- Drives one row of lugs inside a rubber track belt. Datum: the wheel's axis and its inboard face.
- Belt: 80 mm pitch, twelve lugs to a turn, inside surface at 150 mm radius.
- Lugs: 17 mm high, about 29 mm long at the root and 14 mm at the tip. They lie 3 to 23 mm from the datum face.
- Hub: 51.88 mm pilot, with a 94 mm flange against the datum face.
- Six steel sleeves, 12 mm across, on a 74 mm circle carry the torque. Each lies midway between two lugs.
- A 10 mm disc covers the outboard face; the sleeves are 35 mm long and end flush with it.
- Peak torque 125 N·m, at 43 rpm.
- Runs in wet sand and salt water.
- 100 a year.

Sand packs into anything closed, and a metal tooth would wear the rubber. HDPE does not corrode, slides well on wet rubber and is routed from 25 mm sheet without tooling. That thickness covers the full 20 mm of the lugs.

The rim is 300 mm across with twelve open pockets. Each leaves about 2 mm beside the lug and under its tip, and 1 mm at the tip's corners, so some sand and belt stretch do no harm. At peak torque the belt pulls 125 / 0.1525 = 820 N. On a single lug face of 20 × 17 mm that is 2.4 MPa, which HDPE can bear.

Six 64 mm openings save weight, let sand out on the inboard side and leave 21 mm webs between them. The sleeve holes are 11.9 mm, for a press fit, so the steel takes the screws' clamping and the plastic cannot creep loose. Bore and rim are cut in one set-up to run true.

CAD program (build123d, mm):

```python
"""Sprocket."""

import math
from build123d import *

AFT = (1, 0, 0)
RIGHT = (0, 1, 0)
UP = (0, 0, 1)
HANGS = (Align.CENTER, Align.CENTER, Align.MAX)
WHEEL_R, TEETH, TOOTH_PHASE = 150, 12, 15
LUG_H = 17
LUG_ROOT = 30
LUG_TIP = 14
WHEEL_T = 25
HUB_D = 52
HUB_BOLTS = 74
SLEEVE_HOLE = 11.9


def at(point, way=UP, x=None):
    """A place whose z axis points along way."""
    return Plane(origin=point, z_dir=way, x_dir=x or (RIGHT if abs(way[0]) > 0.9 else AFT)).location


def on_top(z, points):
    return [Location((x, y, z)) for x, y in points]


def bolt_circle(d, count, start=0):
    turns = [math.radians(start + 360 * k / count) for k in range(count)]
    return [(d / 2 * math.cos(a), d / 2 * math.sin(a)) for a in turns]


def drill(places, d, depth):
    with Locations(*places):
        Cylinder(d / 2, depth, align=HANGS, mode=Mode.SUBTRACT)


def outline(points, radius=0, plane=Plane.XY):
    """A sketch of a polygon with rounded corners."""
    clockwise = sum((b[0] - a[0]) * (b[1] + a[1]) for a, b in zip(points, [*points[1:], points[0]])) > 0
    with BuildSketch(plane) as sketch:
        Polygon(*(points[::-1] if clockwise else points), align=None)
        if radius:
            fillet(sketch.vertices(), radius)
    return sketch.sketch


def mirrored(points):
    """An outline from its upper half."""
    return [*points, *[(x, -y) for x, y in reversed(points)]]


floor = WHEEL_R - LUG_H - 2
pocket = outline(mirrored([(floor, LUG_TIP / 2 + 1), (WHEEL_R + 16, LUG_ROOT / 2 + 9)]), 5.5)
with BuildPart() as sprocket:
    with BuildSketch():
        Circle(WHEEL_R)
        with PolarLocations(0, TEETH, TOOTH_PHASE):
            add(pocket, mode=Mode.SUBTRACT)
        with PolarLocations(85, 6):
            Circle(32, mode=Mode.SUBTRACT)
    extrude(amount=WHEEL_T)
    drill([at((0, 0, WHEEL_T))], HUB_D, WHEEL_T)
    drill(on_top(WHEEL_T, bolt_circle(HUB_BOLTS, 6, 30)), SLEEVE_HOLE, WHEEL_T)

result = sprocket.part
```
